- Inboard end of a hobby gearmotor's output shaft; it turns in the case and carries a slotted speed disc. Distances run inboard along its axis from the case's middle plane.
- Pressed on a steel core: 2.2 mm as far as 6.2, then 2.0 from 6.5 to a tip at 14, knurled to 2.15. The core's tip is the stop.
- A loose gear on the core ends at 1.0; 0.2 must stay free.
- A crown gear of 17.8 mm turns 12 mm away, between 2.1 and 4.8.
- Case: 5.6 hole, thrust face at 7.5, outside at 9.6; 9 N, 200 rpm, greased.
- Disc: from 15 to 18, on the hobby standard's 5.4 mm shaft with flats 3.7 apart, which ends at 18.4.
- 80,000 a year.

This end carries almost no torque, only the disc, but it has to run in the case under 9 N. Moulded acetal does that in a plain greased hole, and the flats come out of the mould finished.

From the loose gear to the collar the sleeve is slim, 4.8 mm at its tip and 5 mm at its root, because the crown gear's edge passes 3.1 mm from the axis. The 7 mm collar would hit that gear, so it stays between 5.8 and 7.3, 1 mm beyond it. It takes thrust with 0.2 mm of play.

The journal is 5.4 mm, and the flats start at 9.8, just outside the case. The bore grips the core's thin end at 1.95 mm and centres the thick part at 2.15 mm, then closes to a seat that stops on the tip. A 1.2 mm hole through the end vents it.

The part in CadQuery (millimetres):

```python
"""Inner shaft."""

import math
import cadquery as cq

DRAFT = 1
SLOPE = math.tan(math.radians(DRAFT))
SHAFT_D, SHAFT_FLATS, SHAFT_OUT = 5.4, 3.7, 9
CASE_HALF = 9.4
BEARING_RING_H = 0.2
THRUST_Z = 7.5
RUN = 0.2
LEAD_IN = 0.3
PRESS = 0.05  # under the plain shaft, and so 0.2 under the crests of its knurl
SECOND_Z = (-1, 1.1)
SLEEVE_R = 2.4
COLLAR_R = 3.5
COLLAR_T = 1.5
CORE_D = 2.2
CORE_L = 28
END_HOLE_D = 1.2
CORE_END_D, CORE_END_L = 2, 7.5  # the ends are thinner, so that the second gear slips over their knurls
SHAFT_END = CASE_HALF + SHAFT_OUT
COLLAR_Z = THRUST_Z - RUN


def turned(points):
    """The solid of an outline of (radius, z) about z."""
    return cq.Workplane("XZ").polyline(points).close().revolve(360, (0, 0, 0), (0, 1, 0))


def flatted(diameter, flats, low, high):
    section = cq.Workplane("XY", origin=(0, 0, low))
    return (
        section.circle(diameter / 2)
        .extrude(high - low)
        .intersect(section.rect(diameter + 1, flats).extrude(high - low))
    )


start = RUN - SECOND_Z[0]

journal, step, seat = CASE_HALF + BEARING_RING_H + RUN, CORE_L / 2 - CORE_END_L, CORE_L / 2 - LEAD_IN
bore_r = (CORE_D - PRESS) / 2
grip_r = (CORE_END_D - PRESS) / 2
collar_low = COLLAR_Z - COLLAR_T

body = turned([
    (0, start),
    (SLEEVE_R, start),
    (SLEEVE_R + (collar_low - start) * SLOPE, collar_low),
    (COLLAR_R, collar_low),
    (COLLAR_R, COLLAR_Z),
    (SHAFT_D / 2, COLLAR_Z),
    (SHAFT_D / 2, journal),
    (0, journal),
])
end = flatted(SHAFT_D, SHAFT_FLATS, journal, SHAFT_END).faces(">Z").edges().chamfer(LEAD_IN)

# a stepped hole with a lead-in at its lower end
bore = turned([
    (0, start),
    (bore_r + LEAD_IN, start),
    (bore_r, start + LEAD_IN),
    (bore_r, step),
    (grip_r, step + LEAD_IN),
    (grip_r, seat),
    (grip_r - LEAD_IN, seat + LEAD_IN),
    (END_HOLE_D / 2, seat + LEAD_IN),
    (END_HOLE_D / 2, SHAFT_END),  # right through: it vents the bore, and its pin bears on the far half of the mould
    (0, SHAFT_END),
])

result = body.union(end).cut(bore)
```
